- Closes the cell bay in the handle of a lit magnifier that stands on a base; opened by fingernail, without tools, and put back many times.
- Datum: z 0 on the handle's back, z to the front; y up the handle from its lower pivot; x from the middle.
- Opening: x ±15.2, y -4.7 to 72, recess 1.6 deep below the front at z 23. Its floor is open over the cells, y 5.3 to 60.8.
- Foot: the cover's underside is at z 19.5, with slots at x 4.2 to 14 on both sides; the handle's end wall is at y -7.
- Top: a notch 10.6 mm wide, cut through the floor from y 69.9, runs on to y 75, where the cover's edge has its underside at z 20.5. Beyond it a nail recess, 1.2 deep, ends at y 79.3.
- Free room behind the notch: x ±6.5, y 64 to 77, down to z 2.
- Two AA cells, up to 14.5 mm thick, axes x ±7.5, z 10, must not rise.
- 100,000 a year.

A door without tools or loose parts calls for hooks at one end and a spring latch at the other, all in one ABS moulding. The plate is 30 x 76.3 x 1.6 mm, flush with the front.

Two tongues at the foot, 5 mm wide, reach 1.6 mm under the cover. The gate is on the tip of one, where its mark is hidden.

The latch is a U, 10 mm wide and 1.2 mm thick, that dips to z 11. Its barbs overlap the cover's edge by 1 mm. That bend is shared by two arms of about 8.7 mm and the 3 mm between them, so the strain is about 0.8 %, which ABS bears repeatedly. Sloped barbs let it click shut, and a lip at the tip takes the nail. The barbs stand on both sides of the lip, not under it, so the mould needs no slide.

Two ribs end at z 17.4, 0.15 mm above the thickest cell.

The model, in FreeCAD:

```python
"""Battery door."""

import math

import FreeCAD as App
import Part
from FreeCAD import Vector

RIB = 1.2
PLAY = 0.2
RIB_DRAFT = 0.6
HANDLE_D = 23
RIM = 20.5
LEDGE_Z = RIM - 1
CELL_D = 14.3
CELL_X = 7.5
CELL_Z = 10
BAY_Y0 = 4.3
BAY_Y1 = 61.8
DOOR_X, DOOR_Y0, DOOR_Y1, DOOR_T = 15, -4.5, 71.8, 1.6
LATCH_X = 5
LATCH_GAP = 1.8
NAIL_LIP = 0.8
NAIL_LIP_X = 2
LATCH_Z = 11
BARB = 1.2
TONGUE_X = 8
TONGUE_W = 5
TONGUE_L = 1.8
LATCH_Y, CATCH_Z, TONGUE_Z = DOOR_Y1 + LATCH_GAP + RIB, RIM - PLAY, LEDGE_Z - PLAY


def across(points, x0, x1):
    """Extrudes a side view (y, z) from x0 to x1."""
    corners = [Vector(x0, y, z) for y, z in points]
    return Part.Face(Part.makePolygon(corners + corners[:1])).extrude(Vector(x1 - x0, 0, 0))


def edges_at(shape, z):
    """Edges along X at height z, in order of y."""
    edges = []
    for edge in shape.Edges:
        a, b = [v.Point for v in edge.Vertexes]
        if abs(a.y - b.y) < 1e-6 and abs(a.z - z) < 1e-6 and abs(b.z - z) < 1e-6:
            edges.append(edge)
    return sorted(edges, key=lambda e: e.Vertexes[0].Y)


under, catch, y0, y1 = HANDLE_D - DOOR_T, CATCH_Z, DOOR_Y1, DOOR_Y1 + LATCH_GAP
door = Part.makeBox(2 * DOOR_X, DOOR_Y1 - DOOR_Y0, DOOR_T, Vector(-DOOR_X, DOOR_Y0, under))

# U-shaped spring latch: a nail lifts it by the lip at its tip, and a barb on each side catches under the cover
latch = across(
    [(y0 - RIB, HANDLE_D), (y0 - RIB, under), (y0 - RIB + 0.15, LATCH_Z),
     (LATCH_Y - 0.4, LATCH_Z), (LATCH_Y, catch), (LATCH_Y, HANDLE_D)],
    -LATCH_X, LATCH_X,
)
latch = latch.makeFillet(1.7, edges_at(latch, LATCH_Z))
gap = across(
    [(y1, HANDLE_D), (y1 - 0.35, LATCH_Z + RIB), (y0 + 0.15, LATCH_Z + RIB), (y0, HANDLE_D)],
    -LATCH_X, LATCH_X,
)
gap = gap.makeFillet(0.6, edges_at(gap, LATCH_Z + RIB))
lip = across(
    [(y1 + 0.5, HANDLE_D), (LATCH_Y + NAIL_LIP, HANDLE_D),
     (LATCH_Y + NAIL_LIP, HANDLE_D - 0.6), (y1 + 0.5, HANDLE_D - 1.1)],
    -NAIL_LIP_X, NAIL_LIP_X,
)
barb = [(y1 + 0.5, catch - 4), (LATCH_Y + BARB, catch - 0.4), (LATCH_Y + BARB, catch), (y1 + 0.5, catch)]
door = (
    door.fuse(latch.cut(gap))
    .fuse(lip)
    .fuse(across(barb, NAIL_LIP_X, LATCH_X))
    .fuse(across(barb, -LATCH_X, -NAIL_LIP_X))
)

# Tongues at the foot, and ribs that keep the cells down
top = TONGUE_Z
tongue = [(DOOR_Y0, under), (DOOR_Y0, top), (DOOR_Y0 - TONGUE_L, top), (DOOR_Y0 - TONGUE_L, top - RIB),
          (DOOR_Y0 + 1.4, top - RIB), (DOOR_Y0 + 1.5, under)]
rib_h = under - (CELL_Z + CELL_D / 2 + 0.25)
rib_x, rib_y = RIB / 2, (BAY_Y1 - BAY_Y0 - 14) / 2
draft = rib_h * math.tan(math.radians(RIB_DRAFT))
# The wedge narrows along its y, which is then turned to point down
rib = Part.makeWedge(
    -rib_x, 0, -rib_y, -rib_y + draft, -rib_x + draft,
    rib_x, rib_h, rib_y, rib_y - draft, rib_x - draft,
).rotated(Vector(0, 0, 0), Vector(1, 0, 0), -90)
for side in (1, -1):
    foot = across(tongue, side * TONGUE_X - TONGUE_W / 2, side * TONGUE_X + TONGUE_W / 2)
    door = door.fuse(foot.makeFillet(0.8, edges_at(foot, top - RIB)[-1:]))
    door = door.fuse(rib.translated(Vector(side * CELL_X, (BAY_Y0 + BAY_Y1) / 2, under)))

result = door.removeSplitter()
Part.show(result)
```
